A meter box has a hub opening in its roof that often stays unused. This part closes it against rain for decades, and nobody outside may be able to undo it. Datum: roof surface and opening centre; sizes in mm.

- The opening is 60 across, in a raised seat 83 x 72 at its foot and 2.5 high. The corner at the foot adds a radius of up to 0.7 a side.
- Four open M6 threads in the seat, on 62 x 50, must be covered too.
- From inside, an M6 screw comes up through a clamping bar. The bar's upper face is 9 below the roof surface, and the screw's tip reaches 1.5 above it.
- Hand tightening pulls with about 400 N.
- It must find its own centre when dropped on from above.
- 20,000 a year.

The plate needs a hollow underside, locating ribs and a blind thread in one piece without a joint. Die casting in A380 gives all three at this volume, and the bare metal stands the weather.

The rim is 89 x 78 mm outside and 85 x 74 mm inside. It rests on the roof round the seat, so water would have to climb 2.5 mm to reach the opening. The sides slope at 45 degrees to shed rain, and the top is 2.5 mm thick.

Crossed ribs, 59.3 mm long where they enter the 60 mm opening, centre the plate. Their 3 degree draft helps them in.

A 13 mm boss reaches 8 mm below the roof surface, 1 mm short of the bar, so tightening always pulls the rim down. It is tapped 11 mm deep, to 1.5 mm past the screw's tip. The drill stops 3 mm under the top, so nothing shows or leaks outside.

The part in CadQuery (millimetres):

```python
"""Closure plate."""

import cadquery as cq

HUB_D = 60
PLAY = 0.2
PLATE_L, PLATE_W, PLATE_H, PLATE_RIM, PLATE_WALL = 89, 78, 10, 2, 2.5
PLATE_BOSS_D, PLATE_BOSS_DOWN, PLATE_TAP, PLATE_DRILL = 13, 8, 11, 15


def plate_hollow():
    return (
        cq.Workplane("XY")
        .rect(PLATE_L - 2 * PLATE_RIM, PLATE_W - 2 * PLATE_RIM)
        .extrude(PLATE_H - PLATE_WALL, taper=45)
        .edges("not <Z")
        .fillet(1)
    )


tapped = True

plate = (
    cq.Workplane("XY")
    .rect(PLATE_L, PLATE_W)
    .extrude(PLATE_RIM, taper=2)
    .faces(">Z")
    .wires()
    .toPending()
    .extrude(PLATE_H - PLATE_RIM, taper=45)
    .cut(plate_hollow())
)

ceiling = cq.Plane(origin=(0, 0, PLATE_H - PLATE_WALL), xDir=(1, 0, 0), normal=(0, 0, -1))
rib_l = HUB_D - PLAY
for length, width in ((rib_l, PLATE_WALL), (PLATE_WALL, rib_l)):  # crossed ribs centre it in the hub opening
    plate = plate.union(
        cq.Workplane(ceiling).rect(length, width).extrude(PLATE_H - PLATE_WALL, taper=3)
    )
plate = plate.union(
    cq.Workplane(ceiling)
    .circle(PLATE_BOSS_D / 2)
    .extrude(PLATE_H - PLATE_WALL + PLATE_BOSS_DOWN, taper=2)
)
plate = (
    plate.edges()
    .filter(
        lambda e: abs(e.Center().z - ceiling.origin.z) < 0.01
        and min(abs(e.Center().x), abs(e.Center().y)) < PLATE_BOSS_D / 2
    )
    .fillet(0.8)
)

boss_end = cq.Workplane("XY", origin=(0, 0, -PLATE_BOSS_DOWN))
if tapped:
    plate = plate.cut(boss_end.circle(3).extrude(PLATE_TAP))
    plate = plate.cut(boss_end.circle(2.5).extrude(PLATE_DRILL))
else:
    plate = plate.cut(
        boss_end.newObject(
            [cq.Solid.makeCone(2.4, 1.8, PLATE_DRILL - 0.5, pnt=cq.Vector(0, 0, -PLATE_BOSS_DOWN))]
        )
    )

result = plate
```
